- The top of a rover's camera mast: it closes the mast tube and holds the pin on which the camera head tilts.
- Heights from the tilt axis, up positive. Tube: 70 mm outside, 1 mm wall, ends at -24.
- Tilt pin: 10 mm, across the rover, with a flat at the rear; it must not turn. Peak torque 1.2 N m.
- The head's two cheeks stand 26 mm apart and reach 17 mm from the axis. Its base passes over the axis at +14. It swings from 30 degrees up to 46 down.
- Four camera, motor and sensor leads rise inside the tube and leave behind the pin, through a rubber bush for a 16 mm hole.
- The head is 390 mm wide. Someone may push it with 120 N.
- One a year, used outdoors.

A cup for the tube with a neck for the pin, made in one piece so that no joint can work loose under the cameras. It is turned and bored from 6061, and the neck is then milled.

The cup is 74 mm across and takes 22 mm of the tube in a 70.1 mm bore, which leaves room for glue. Its top is 4 mm thick and lies 20 mm below the axis, so the cheeks swing clear by about 3 mm.

The neck is 25.6 mm wide, 0.2 mm clear of each cheek, and 18 mm deep. It rises 9 mm above the axis. Its corners are then 12.7 mm from the axis and stay under the head's base at 14. A 120 N push level with the pin bends it with 2.4 N m, which is under 2 MPa. At the end of the head, 195 mm out, the same push twists it with 23 N m, which is about 12 MPa and still little for 6061.

The pin's bore is reamed to 10.03 mm, and an M4 thread from the rear lets a set screw press on the flat. The leads' hole is 23 mm behind the axis, clear of the neck.

CAD program (CadQuery, mm):

```python
"""Mast cap. z is the height above the ground, with the tilt axis at TILT_Z; +y is the rear."""

import cadquery as cq

TILT_Z = 1163
LEAD_IN = 0.4
MAST_D = (80, 70)
CAP_Z = (1117, 1143)
UPPER_TUBE_Z = (890, 1139)
YOKE_GAP = 13

NECK_HALF = YOKE_GAP - 0.2
CAP_CABLE = (0, 23)

# cap with the seat for the upper tube
cap = (
    cq.Workplane("XY", origin=(0, 0, CAP_Z[0]))
    .circle(74 / 2)
    .extrude(CAP_Z[1] - CAP_Z[0])
    .faces("<Z")
    .workplane()
    .hole(MAST_D[1] + 0.1, UPPER_TUBE_Z[1] - CAP_Z[0])
    .faces("<Z")
    .edges(cq.selectors.RadiusNthSelector(0))
    .chamfer(LEAD_IN)
)

# neck
cap = cap.union(
    cq.Workplane("XY", origin=(0, 0, CAP_Z[1]))
    .rect(2 * NECK_HALF, 18)
    .extrude(TILT_Z + 9 - CAP_Z[1])
)

# cable hole
cap = cap.cut(
    cq.Workplane("XY", origin=(0, 0, CAP_Z[1]))
    .center(*CAP_CABLE)
    .circle(16 / 2)
    .extrude(-5)
)

# tilt axis bore, with a lead-in on the +x side
cap = cap.cut(
    cq.Workplane("YZ", origin=(NECK_HALF, 0, TILT_Z))
    .circle(10.03 / 2)
    .extrude(-2 * NECK_HALF)
)
cap = cap.faces(">X").edges("%CIRCLE").chamfer(LEAD_IN)

# cross hole from the rear into the tilt axis bore
cap = cap.cut(
    cq.Workplane("XZ", origin=(0, 9, TILT_Z))
    .circle(4 / 2)
    .extrude(9)
)

result = cap
```
